This is the left wall of a bathroom vanity 600 wide, 580 deep and 865 high, which stands on a damp floor; we need 10,000 a year. Depths count from the cabinet's front face, heights from the floor, and "in" from this wall's outer face. The front panel's 5 mm lip covers the wall's front edge from height 50 up; the floor board, 15 thick, has its underside at 50 and ends 8.5 in; the back, 15 thick, fills depths 565 to 580 and ends 5.15 in; and the toe board, 50 high, fills depths 50 to 65, ends 15 in and has two 6 mm dowels standing 11 out at depth 57.5, heights 13 and 37. Toes need the space ahead of the toe board, and a person leaning on the top can put 900 N on this wall.

The load is small: 900 N over a foot 530 long and 15 thick is 0.11 MPa. The joints therefore decide the board. I take 15 mm plywood, which stands damp better than MDF, and paint it except where it is glued.

All joints are cut from the inner face, so the router needs one set-up. The floor sits in a groove 15.3 wide and 7 deep, which gives 0.3 mm of play and leaves 8 mm of board. The back sits in a rebate 15 wide and 10 deep, and the 5 mm left outside hides its edge. The dowel holes are 12 deep, 1 mm more than the dowels need, and stop 3 mm short of the outer face.

The front edge starts 5 mm back to make room for the front's lip. The toe notch is 50 high, with a 3.5 mm radius in its corner for the cutter.

CAD program (FreeCAD, mm):

```python
"""Left side. hand is 1 for the left side, -1 for the right; the back edge lies at that end of X.

The wall lies flat with its inner face up: X = 0 is at depth 290, Y is the height above the floor, and Z counts in from the outer face.
"""

import FreeCAD as App
import Part
from FreeCAD import Vector

DEPTH = 580
HEIGHT = 865
TOE = 50
BOARD = 15
REBATE = 10
GROOVE = 7
PLAY = 0.3
LIP = BOARD - REBATE  # the front's lip leaves a seam on each side, which a mitre would hide
ROUTED_R = 3.5  # inside corner of the toe notch
DOWEL_D = 6
DOWEL_IN_SIDE = 12
DOWEL_ZS = (13, 37)
DOWEL_Y = -DEPTH / 2 + TOE + BOARD / 2
hand = 1

front, toe, back = hand * (LIP - DEPTH / 2), hand * (TOE - DEPTH / 2), hand * DEPTH / 2
points = [(toe, 0), (back, 0), (back, HEIGHT), (front, HEIGHT), (front, TOE), (toe, TOE), (toe, 0)]
outline = Part.makePolygon([Vector(x, y, 0) for x, y in points])
side = Part.Face(outline).extrude(Vector(0, 0, BOARD))
corner = Vector(toe, TOE, BOARD / 2)
notch_edge = min(side.Edges, key=lambda e: e.CenterOfMass.distanceToPoint(corner))
side = side.makeFillet(ROUTED_R, [notch_edge])

# groove for the floor
side = side.cut(Part.makeBox(DEPTH, BOARD + PLAY, GROOVE, Vector(-DEPTH / 2, TOE, BOARD - GROOVE)))
# rebate for the back
side = side.cut(Part.makeBox(2 * BOARD, HEIGHT, REBATE, Vector(back - BOARD, 0, BOARD - REBATE)))
for z in DOWEL_ZS:
    side = side.cut(
        Part.makeCylinder(DOWEL_D / 2, DOWEL_IN_SIDE, Vector(hand * DOWEL_Y, z, BOARD - DOWEL_IN_SIDE))
    )

result = side.removeSplitter()
Part.show(result)
```
